On a toy excavator's stick an upright plate, 2.5 mm thick, holds a syringe that pushes back on it with up to 14 N, or pulls it forward with up to 15 N, 22 mm above the plate's pivot. Left alone the plate would fall over; this part braces it. From that pivot as datum, a fixed 2 mm pin crosses the stick 18.5 mm to the rear, on the stick's centre line. The upright plate must lean forward by 2 degrees. It reaches 9.5 mm below the pivot and has a slot from below, 2.44 mm wide, that ends 1.5 mm under the pivot. The stick's side plates, 12 mm apart inside and 10 mm deep either side of the centre line, should hide the brace's lower edge. Assembly is by hand, without glue, for 20,000 kits a year.

The syringe's push makes a moment of 14 × 22 = 308 N mm, which the rear pin answers with 308 / 18.5 = 17 N. A flat brace standing along the stick carries that in its own plane, so 2.5 mm plywood, laser-cut, will do.

It is halved into the upright: a slot 2.44 mm wide, open at the top, runs down to 1.5 mm under the pivot and meets the upright's own slot. The cheeks beside it rise 7.5 mm above the pivot, so they grip the upright over 9 mm of height. Under the slot 8 mm of wood remains, which the push stresses to about 12 MPa.

The push seats the brace in the upright, but the pull works it loose: 15 × 22 = 330 N mm, so the rear pin presses the eye down with 330 / 18.5 = 18 N, and both slots are open that way. Only friction holds the brace up. The pull jams the upright between the cheeks, with 330 / 9 = 37 N on each if it bears at the ends of their 9 mm, or 330 / 6 = 55 N if the pressure is spread. At a friction of 0.3 that holds at least 2 × 37 × 0.3 = 22 N, little more than the 18 N; the slots' grip, 0.06 mm, adds to it. Try this first with the thinnest plywood supplied, pulling the plate forward with 15 N at the syringe's height; if the brace creeps down, both slots must be cut narrower.

The pull also spreads the cheeks. Its 55 N on the front one, 11.5 mm above the middle of the wood under the slot, bends that wood with 633 N mm and stretches it: 26 MPa in all. Birch plywood bears this with its face grain along the brace, where it breaks at about 40 MPa.

The eye has a 2.2 mm hole in a 4 mm radius. It sits 2 degrees below the line square to the slot, which gives the upright its lean. The lower edge, at 9.5 mm, stays within the stick.

The model, in build123d:

```python
"""Mast stay. It fixes the upright plate to the rear pin. The syringe, a ram, rocks in that plate, on its own axis, so its nozzle isn't bent.
The origin is the plate's pivot; y runs up the leaning plate, not square to the stick."""

from math import cos, radians, sin
from build123d import *

T = 2.5  # modelling plywood
GRIP = 0.06  # a mortise is this much smaller than its tab
TRUNNION_W = 3
PIN_HOLE = 2.2
TAIL_L = 37.5
MAST_X = -19
MAST_H = 22
MAST_FOOT = 9.5
STAY_TOP = 7.5
STAY_TOE = 7
STAY_EYE_R, MAST_TILT = 4, 2  # the plate is square to the middle of the ram's swing, which is 1.7 degrees each way


def polar(length, angle, start=(0, 0)):
    return start[0] + length * cos(radians(angle)), start[1] + length * sin(radians(angle))


def holes(places, d):
    with Locations(*places):
        Circle(d / 2, mode=Mode.SUBTRACT)


eye = polar(TAIL_L + MAST_X, 180 + MAST_TILT)
with BuildPart() as stay:
    with BuildSketch():
        Polygon(eye, (-STAY_TOE, -MAST_FOOT), (STAY_TOE, -MAST_FOOT), (STAY_TOE, STAY_TOP), (-STAY_TOE, STAY_TOP), polar(STAY_EYE_R, 110, eye), align=None)
        with Locations(eye):
            Circle(STAY_EYE_R)
        holes([eye], PIN_HOLE)
        with Locations((0, -TRUNNION_W / 2)):
            Rectangle(T - GRIP, MAST_H, align=(Align.CENTER, Align.MIN), mode=Mode.SUBTRACT)
    extrude(amount=T)

result = stay.part
```
